We need the upright of a bench stand that carries a robot hand; 10 a year. Heights are from the top of the foot bar, which is 40 mm wide.

- One M8 screw comes up through the foot bar on the upright's axis and reaches 18 mm above it.
- Two angle brackets, 40 mm high and 36 wide, stand against the left and right faces, each with an M6 screw 22 mm up.
- The hand's mount bears on the front face from 276 to 344 mm, over a width of 38 mm, with M6 screws on the centre line at 290 and 318 mm. Its height should be adjustable by a few millimetres.
- Two cables, 5 and 3.5 mm thick, run down one side and should be out of the way.

The hand puts 98 N downward, 246 mm in front of the axis. Dry laboratory.

The load makes a bending moment of 98 x 0.246 = 24 N m. Stock 40 x 40 aluminium profile has a section modulus of about 5400 mm³, so the stress is 4.5 MPa. Stiffness and strength are ample, and the shop only has to saw and tap.

The profile also answers the other needs. Its 8 mm slots take M6 slot nuts at any height, which makes the mount adjustable, and a side slot swallows both cables. The 6.8 mm core hole is the tapping size for M8.

I cut it to 360 mm, which leaves 16 mm above the mount. The foot is tapped 24 mm deep for the 18 mm of screw. The slots run the full length, so no face needs drilling. The anodised surface stays as supplied; the cut ends are bare.

CAD program (CadQuery, mm):

```python
"""Post."""

import cadquery as cq

PROFILE, PROFILE_R, PROFILE_CORE = 40, 4, 6.8
SLOT, SLOT_LIP, SLOT_DEEP, SLOT_WIDE = 8, 4.5, 12.2, 20.6
POST_L = 360


def profile_side():
    """One slot of the profile's outline, on its +y side."""
    h, lip, floor, wide = PROFILE / 2, PROFILE / 2 - SLOT_LIP, PROFILE / 2 - SLOT_DEEP, SLOT_WIDE / 2
    half = [(SLOT / 2 + 0.6, h), (SLOT / 2, h - 0.6), (SLOT / 2, lip), (wide, lip), (wide, lip - 3.5), (wide - lip + 3.5 + floor, floor)]
    return half + [(-x, y) for x, y in half[::-1]]


VOID, VOID_AT = 5.6, 15  # the hollows in the profile's corners


def profile(length):
    bar = cq.Workplane("XY").rect(PROFILE, PROFILE).extrude(length).edges("|Z").fillet(PROFILE_R)
    slot = cq.Workplane("XY").polyline(profile_side()).close().extrude(length)
    for turn in range(0, 360, 90):
        bar = bar.cut(slot.rotate((0, 0, 0), (0, 0, 1), turn))
    core = cq.Workplane("XY").circle(PROFILE_CORE / 2).extrude(length)
    voids = (
        cq.Workplane("XY")
        .rarray(2 * VOID_AT, 2 * VOID_AT, 2, 2)
        .rect(VOID, VOID)
        .extrude(length)
        .edges("|Z")
        .fillet(1.5)
    )
    return bar.cut(core).cut(voids)


FRAME_THREAD = 24

result = profile(POST_L).cut(cq.Workplane("XY").circle(4).extrude(FRAME_THREAD))  # M8
```
